The round power base of a cordless kettle needs a closure underneath that keeps fingers from the mains wiring, lets out water that enters round the central socket, and stands on six push-in feet, 1.5 mm high, made for 4 mm holes in a 2 mm plate. With heights from the table and angles from the cord, the shell above ends at 3.5 mm in a rim of 73.6 mm inside radius, with a steel band of 76 mm outside radius round it that stands over the plate's edge; at 60, 180 and 300 degrees it has bosses for 2.9 mm screws (heads 5.5 mm wide, 2.4 mm high) on a 62 mm radius, ending at 5.9 mm, and drain tubes 6.8 mm across on a 42 mm radius, ending at 1.5 mm. The cord and the ends of this band fill the rim within 10 degrees of the cord, the full kettle weighs 28 N, and 200,000 are made a year. The socket's post is 32 mm across, and its live contacts reach down to 6.5 mm.

Because it shuts in mains wiring, I mould this plate in flame-retardant polypropylene, parted at its upper face. The feet ask for 2 mm of thickness, so it lies from 1.5 to 3.5 mm above the table. I put them on a 68.5 mm radius, turned by 30 degrees so that the cord leaves between two.

A low ring, 1.4 mm thick and 2 mm high, centres the plate in the shell's rim with 0.3 mm of play. It is left open for 24 degrees at the cord and the band's ends. At each screw the plate rises into a well whose 2 mm floor meets the boss at 5.9 mm. The well is 2.4 mm deep, so the head ends flush with the underside.

The holes for the drain tubes are 7.6 mm across and leave 0.4 mm all round. Three holes of 5 mm under the socket let out stray water. Surface tension can hold about 11 mm of water over a 2.5 mm hole, measured from the underside, and the live contacts are only 5 mm above it. Holes of 5 mm hold back only about 4 mm, and are still too narrow for a finger.

The model, in FreeCAD:

```python
"""Base cover."""

import FreeCAD as App
import Part
from FreeCAD import Vector
from math import cos, radians, sin, tan

WALL = 2
RIB = 1.4
ST29 = (2.1, 3.3, 6.2, 6.5)
THIRDS = (60, 180, 300)
BAND_T = 0.5
BASE_R = 76
SEAT_R = BASE_R - BAND_T
UNDER_Z = 1.5
SHELL_Z = 3.5
FOOT_COUNT = 6
FEET_R = 68.5
FOOT_STEM = 4
DECK_DRAIN_R = 42
DECK_DRAIN_D = 4
BASE_SCREW_R, BASE_SEAT_Z = 62, 3.9
POST_R = 16


def polar(r, angle, z=0):
    return Vector(r * cos(radians(angle)), r * sin(radians(angle)), z)


def pin(d, tip, root, draft=0.6):
    """A drafted boss or core pin along z, d across at its tip."""
    length = abs(root - tip)
    return Part.makeCone(
        d / 2,
        d / 2 + length * tan(radians(draft)),
        length,
        Vector(0, 0, tip),
        Vector(0, 0, root - tip),
    )


DECK_DRAINS = [polar(DECK_DRAIN_R, a) for a in THIRDS]

plate = Part.makeCylinder(BASE_R - 0.2, SHELL_Z - UNDER_Z, Vector(0, 0, UNDER_Z))
plate = plate.makeFillet(
    1.2, [e for e in plate.Edges if e.BoundBox.ZMax < UNDER_Z + 0.1]
)

spigot = SEAT_R - WALL - 0.2
profile = Part.makePolygon([
    Vector(spigot - RIB, 0, SHELL_Z),
    Vector(spigot, 0, SHELL_Z),
    Vector(spigot - 0.2, 0, SHELL_Z + 2),
    Vector(spigot - RIB + 0.1, 0, SHELL_Z + 2),
    Vector(spigot - RIB, 0, SHELL_Z),
])
ring = Part.Face(profile).revolve(Vector(0, 0, 0), Vector(0, 0, 1), 336)
ring.rotate(Vector(0, 0, 0), Vector(0, 0, 1), 12)

screws = [polar(BASE_SCREW_R, a) for a in THIRDS]
boss = pin(ST29[3] + 2 * WALL - 0.5, BASE_SEAT_Z + WALL, SHELL_Z)
core = pin(ST29[3], BASE_SEAT_Z, UNDER_Z)
bosses = [boss.translated(p) for p in screws]
cores = [core.translated(p) for p in screws]

feet = [polar(FEET_R, (180 + 360 * i) / FOOT_COUNT) for i in range(FOOT_COUNT)]
socket_drains = [polar(POST_R - 4, a) for a in THIRDS]  # drains under the socket
holes = [
    Part.makeCylinder(r, 10, p)
    for r, points in (
        (ST29[1] / 2, screws),
        (FOOT_STEM / 2, feet),
        (DECK_DRAIN_D / 2 + RIB + 0.4, DECK_DRAINS),
        (2.5, socket_drains),  # wide, or surface tension holds water up to the live contacts
    )
    for p in points
]

result = plate.multiFuse([ring] + bosses).cut(cores).cut(holes).removeSplitter()
Part.show(result)
```
